Sweets enter a chocolate enrober through one side of its clear, hinged hood. Design that side panel. Distances run outward from the cabinet wall and down from the hood's top.
- It fits under a 6 mm roof panel and behind a front panel whose inner face is at 459 mm. The hood's lower edge is at 352 mm, 20 mm above the belt.
- Entrance: from 92 to 449 mm, with its top at 265 mm.
- An outside shutter slides in two guides, screwed on with M4 at 87 and 454 mm out, 141.5 and 346.5 mm down.
- The shutter's 5 mm spring pin locks at four heights 28 mm apart, the highest 169 mm down, on the entrance's centre line.
- With the hood open, a 5 mm catch pin on a welded bracket enters the panel 236 mm out and 22 mm down.
- The operator must see in. Air inside: 45 °C at most.
- 40 a year, no moulds.

I cut this panel by laser from 6 mm cast acrylic. It is clear, needs no mould, and its edges can be cemented to the roof and front. It measures 459 × 346 mm, and its rear edge meets the cabinet wall when the hood is shut.

The entrance is a notch 357 mm wide and 87 mm high, open at the bottom, so the hood lifts away without catching on goods. Its upper corners are rounded to 4 mm, because acrylic cracks from sharp inner corners.

Only a 10 mm leg remains beside the front panel, and a guide screw passes through it. The cemented front panel and the screwed-on guide both stiffen it.

The pin holes differ on purpose. The shutter's four are 5.2 mm, so that it sits without rattling. The catch's hole is 6.5 mm, because a welded bracket isn't placed as exactly as a laser-cut hole. The guide screws get 4.5 mm.

The part in FreeCAD (millimetres):

```python
"""Hood infeed side."""

import FreeCAD as App
import Part
from FreeCAD import Vector

CLEAR = {3: 3.4, 4: 4.5, 5: 5.5, 6: 6.6, 8: 9, 10: 11}
HOOD_T = 6
HOOD_U = 465
HOOD_V = 352
MOUTH_U, MOUTH_V = (92, 449), 265
PLUNGER_V = 197
PLUNGER_STEP = 28
MOUTH_MID = sum(MOUTH_U) / 2
GUIDE_V = (136, 352)
GUIDE_SCREW = (5, 102.5)  # from the inner edge, from the middle
CATCH_HOLE = 6.5
PLUNGER_SEAT = 5.2
CATCH_UV = (236, 22)


def bore(d, spots):
    """Cylinders through the thickness of the side, at (x, z) spots."""
    return [Part.makeCylinder(d / 2, HOOD_T + 2, Vector(x, -1, z), Vector(0, 1, 0)) for x, z in spots]


def guide_screws():
    return [(u, s * GUIDE_SCREW[1] - sum(GUIDE_V) / 2) for u in (MOUTH_U[0] - GUIDE_SCREW[0], MOUTH_U[1] + GUIDE_SCREW[0]) for s in (-1, 1)]


front = HOOD_U - HOOD_T
side = Part.makeBox(front, HOOD_T, HOOD_V - HOOD_T, Vector(0, 0, -HOOD_V))

# The mouth is open at the bottom and has rounded upper corners
mouth = Part.makeBox(MOUTH_U[1] - MOUTH_U[0], HOOD_T, HOOD_V - MOUTH_V, Vector(MOUTH_U[0], 0, -HOOD_V))
corners = [e for e in mouth.Edges if abs(e.CenterOfMass.z + MOUTH_V) < 0.01 and abs(e.Length - HOOD_T) < 0.01]
mouth = mouth.makeFillet(4, corners)
side = side.cut(mouth)

holes = bore(PLUNGER_SEAT, [(MOUTH_MID, -PLUNGER_V - k * PLUNGER_STEP) for k in range(-1, 3)])
holes += bore(CLEAR[4], guide_screws())
holes += bore(CATCH_HOLE, [(CATCH_UV[0], -CATCH_UV[1])])
side = side.cut(holes)

result = side.removeSplitter()
Part.show(result)
```
